- One design serves two places in a sealant gun's trigger: as its pivot, and as the pin that pushes the drive plate.
- Datum: outer face of the near trigger cheek.
- Cheeks: 1.2 mm steel, the far one's outer face 16 mm from the datum. Holes are 5.3 mm near and 4.1 mm far.
- Between them at the pivot: an aluminium hub 13 mm wide, which must turn freely through 38°. Its cored bore is 5.3 mm at the middle and widens to 5.44 mm at the ends.
- Between them at the drive place: a steel plate foot, 11.5 mm wide, pressing on the middle.
- Overload: 1,080 N at the pivot, 900 N at the drive place.
- Fitted from one side, for good, without squeezing the cheeks together.
- Both ends are under the user's hand, in damp and dust.
- Needed: 600,000 a year, two per gun.

Closing an ordinary rivet would squeeze the cheeks onto the hub. This one has a shoulder: the 5 mm shank is 14.8 mm long and ends against the far cheek's inner face, so it sets the spacing itself.

A 3.8 mm tenon goes on through the far cheek. Beyond the cheek it is hollow, with a 2.6 mm bore, and is rolled over to 6 mm. The tube's section is 6.0 mm² against the shank's 19.6 mm², so it gives at about a third of the force that would swell the shank.

At the pivot, the hub's bore is narrowest at the middle, so a new shank is loaded there, at up to 1,080 × 14.8/4 / 12.27 = 326 MPa. Soft C10C yields below that, so an overload can leave the shank slightly bowed. At a bow of about 0.07 mm it lies along the bore; with the load spread over the hub, bending falls to 1,080 × (14.8/4 − 13/8) / 12.27 = 183 MPa. The pivot has 0.3 mm of play, so it still turns. The near end is a smooth dome, 8.8 mm across and 3 mm high.

Cold heading suits both the volume and the shape, in soft C10C that rolls over without splitting. The price is that the drive plate will wear a narrow flat on the shank.

The model, in CadQuery:

```python
"""Rivet. A shoulder rivet, drawn as fitted, with its hollow end rolled over; its head bears on z = 0.

As headed, the hollow end is a straight tube, 3.8 mm across and 2.6 mm long.
"""

from math import asin, cos, sin
import cadquery as cq

RIVET_D = 5
RIVET_HEAD_D = 8.8
RIVET_HEAD_H = 3
TENON_D = 3.8
TENON_BORE = 2.6
ROLL_D = 6
ROLL_H = 0.8
TRIGGER_W = 16
TRIGGER_T = 1.2


def dome_radius(diameter, height):
    return (diameter**2 / 4 + height**2) / (2 * height)


roll = (
    cq.Workplane("XY", origin=(0, 0, -TRIGGER_W))
    .circle(ROLL_D / 2)
    .circle(TENON_BORE / 2)
    .extrude(-ROLL_H)
    .faces("<Z")
    .edges()
    .fillet(0.7)
)

shoulder = TRIGGER_T - TRIGGER_W
radius = dome_radius(RIVET_HEAD_D, RIVET_HEAD_H)
half = asin(RIVET_HEAD_D / 2 / radius) / 2

rivet = (
    cq.Workplane("XZ")
    .moveTo(0, RIVET_HEAD_H)
    .threePointArc(
        (radius * sin(half), RIVET_HEAD_H - radius * (1 - cos(half))),
        (RIVET_HEAD_D / 2, 0),
    )
    .lineTo(RIVET_D / 2, 0)
    .lineTo(RIVET_D / 2, shoulder)
    .lineTo(TENON_D / 2, shoulder)
    .lineTo(TENON_D / 2, -TRIGGER_W)
    .lineTo(0, -TRIGGER_W)
    .close()
    .revolve(360, (0, 0, 0), (0, 1, 0))
    .union(roll)
)

result = rivet
```
